Two hand-clamped hinges on a robot's camera post must hold the camera's weight, about 9 N m at worst, while the vehicle shakes on stairs in rain and frost. In each, a round lug 34 mm across faces a 36 mm knuckle, both of painted aluminium, and an M8 stud with a lever pulls them together with 4 kN until they are 1 mm apart; a 6 mm pin stands out of the lug 12 mm from the stud's axis, and runs in a curved slot 7.2 mm wide in the knuckle's face, whose ends stop the fold after 110 degrees. What goes between them must not creep round on the lug when the post is folded, and 24 are needed a year.

Paint on paint, with a friction of about 0.2, would hold 4,000 N x 0.2 x 0.012 m = 10 N m. That barely carries the camera at rest, and the first stair would fold the post. Rubber at about 0.55 holds 26 N m, nearly three times the need.

EPDM stands rain, sun and frost. The washer is laser-cut from 1.2 mm sheet, so a year's supply needs no die. Clamped, it gives by a sixth and fills the 1 mm gap, and so evens out the paint. It covers the lug's full 34 mm, which spreads the 4 kN to about 5 MPa there. On the knuckle, whose slot takes away about 170 of the washer's 820 mm2, it is about 6 MPa.

The stud has 0.25 mm of room all round in an 8.5 mm hole. The second hole, 6 mm, fits over the lug's pin and ties the washer to that side. All the slip is then against the knuckle, and the rubber doesn't wander.

CAD program (FreeCAD, mm):

```python
"""Friction washer."""

import FreeCAD as App
import Part
from FreeCAD import Vector

GASKET_FREE = 1.2
FOLD_STOP_R = 12
FOLD_PIN = 6


def make_friction_washer():
    washer = Part.makeCylinder(34 / 2, GASKET_FREE)
    bore = Part.makeCylinder(8.5 / 2, GASKET_FREE)
    pin_hole = Part.makeCylinder(FOLD_PIN / 2, GASKET_FREE, Vector(FOLD_STOP_R, 0, 0))
    return washer.cut([bore, pin_hole])


result = make_friction_washer()
Part.show(result)
```
